Next to last in a servo's train, this gear runs on a fixed 1.5 mm pin and must pass on 0.27 N m in a stall, at up to 126 rpm, in grease. From its lower end, z = 0, with another gear 0.05 mm below, it is driven by a PBT pinion of 9 teeth, module 0.45, shift +0.2, at 9 mm, with teeth from z 5.1 to 9.2, and drives a PBT wheel of 29 teeth, module 0.55, shift −0.2, at 11 mm, from z 0 to 5.1; pressure angles are 25 degrees. The case's pin boss, 4.2 mm across, comes down to z 8.3 and the rest of the case to 9.3, and shaft and stops leave a radius of 7.6 mm above the wheel; 50,000 a year.

The centre distances set 31 teeth on the wheel and 11 on the pinion. The pinion's teeth carry 0.27 N m / 3.03 mm = 89 N, too much for unfilled plastic of this size. I use nylon with 30% glass, which also makes an unlike pair with the PBT on both sides.

The pinion runs up to z 5.6, so the wheel passes 0.5 mm above the driven one. The wheel is then 3.6 mm wide and 14.7 mm across, inside the room given.

Its teeth need the height up to 9.2, yet the pin's boss comes down to 8.3. So the top is dished, 10 mm across and 1.2 mm deep, and a small hub at z 8.2 takes the thrust with 0.1 mm of float. The gate goes on the dish's floor, where its stub is out of the way.

The bore is 1.54 mm on a ground core pin. Both sets of teeth come from one mould half.

CAD program (CadQuery, mm):

```python
"""Third gear."""

from math import acos, cos, degrees, radians, sin, tan
import cadquery as cq

LEAD_IN = 0.3
STAGES = [(0.3, 8, 53, 0.15, 25), (0.3, 12, 48, 0.3, 25), (0.45, 9, 31, 0.2, 25), (0.55, 11, 29, 0.2, 25)]
BACKLASH = [0.09, 0.05, 0.04, 0.04]  # taken off each wheel's teeth
ROOT_BLEND = 0.48  # height of the round between the teeth, in modules
FACES = [1.1, 2, 3.6, 5.1]  # face width of each wheel
WHEEL_GAP = 0.5  # between wheels that overlap
PIN_D = 1.5
GEAR_PLAY = 0.04
GEAR_BORE = PIN_D + GEAR_PLAY
GEAR1_Z = 21.9
GEAR2_Z = GEAR1_Z + FACES[0] + WHEEL_GAP
GEAR3_Z = OUTPUT_Z = GEAR2_Z + FACES[1] + WHEEL_GAP
GEARS_TOP = OUTPUT_Z + FACES[3] + WHEEL_GAP + FACES[2]
GEAR3_DISH, GEAR3_HUB_Z = (3.6, 10, 1.2), 34.2  # hub, rim and depth; the hub's thrust face


def teeth(module, count, shift, angle, thinning, first):
    """Involute spur teeth with round roots; the first tooth stands at that angle."""
    alpha = radians(angle)
    pitch = module * count / 2
    base, tip, depth = pitch * cos(alpha), pitch + module * (1 + shift), pitch - module * (1 - shift)
    root = depth - module / 4
    involute = lambda a: degrees(tan(a) - a)
    at_pitch = 90 / count + degrees((2 * shift * module * tan(alpha) - thinning) / (2 * pitch))
    half = lambda r: at_pitch + involute(alpha) - involute(acos(min(base / r, 1)))
    polar = lambda r, a: (r * cos(radians(a)), r * sin(radians(a)))
    foot = root + ROOT_BLEND * module
    start, lean = max(base, foot), degrees(acos(min(base / foot, 1)))
    radii = [start + (tip - start) * (k / 4) ** 1.5 for k in range(5)]
    step = 360 / count
    outline = cq.Workplane("XY").moveTo(*polar(foot, first - half(foot)))
    for a in (first + k * step for k in range(count)):
        if foot < start:
            outline = outline.lineTo(*polar(start, a - half(start)))
        outline = (
            outline.spline([polar(r, a - half(r)) for r in radii])
            .threePointArc(polar(tip, a), polar(tip, a + half(tip)))
            .spline([polar(r, a + half(r)) for r in reversed(radii)])
        )
        if foot < start:
            outline = outline.lineTo(*polar(foot, a + half(foot)))
        # the root runs into both flanks without a corner
        left, right = a + half(foot), a + step - half(foot)
        outline = outline.spline(
            [polar(foot, left), polar(root, a + step / 2), polar(foot, right)],
            tangents=[polar(-1, left - lean), polar(1, right + lean)],
        )
    return outline.close()


def pinion_teeth(stage):
    module, count, _, shift, angle = STAGES[stage]
    return teeth(module, count, shift, angle, 0, 180)


def wheel_teeth(stage):
    module, _, count, shift, angle = STAGES[stage]
    return teeth(module, count, -shift, angle, BACKLASH[stage], 180 / count)


def turned(points):
    """Solid of revolution about Z from (radius, z) points."""
    return cq.Workplane("XZ").polyline(points).close().revolve(360, (0, 0, 0), (0, 1, 0))


high = GEARS_TOP - GEAR3_Z
hub, rim, depth = GEAR3_DISH
floor, hub_top = high - depth, GEAR3_HUB_Z - GEAR3_Z
slope = tan(radians(3))

pinion = pinion_teeth(3).extrude(high - FACES[2])
wheel = wheel_teeth(2).extrude(FACES[2]).translate((0, 0, high - FACES[2]))
dish = turned([
    (0, hub_top),
    (hub / 2 - (hub_top - floor) * slope, hub_top),
    (hub / 2, floor),
    (rim / 2 - depth * slope, floor),
    (rim / 2, high),
    (0, high),
])
bore = turned([
    (0, 0),
    (GEAR_BORE / 2 + LEAD_IN, 0),
    (GEAR_BORE / 2, LEAD_IN),
    (GEAR_BORE / 2, high),
    (0, high),
])

result = pinion.union(wheel).cut(dish).cut(bore)
```
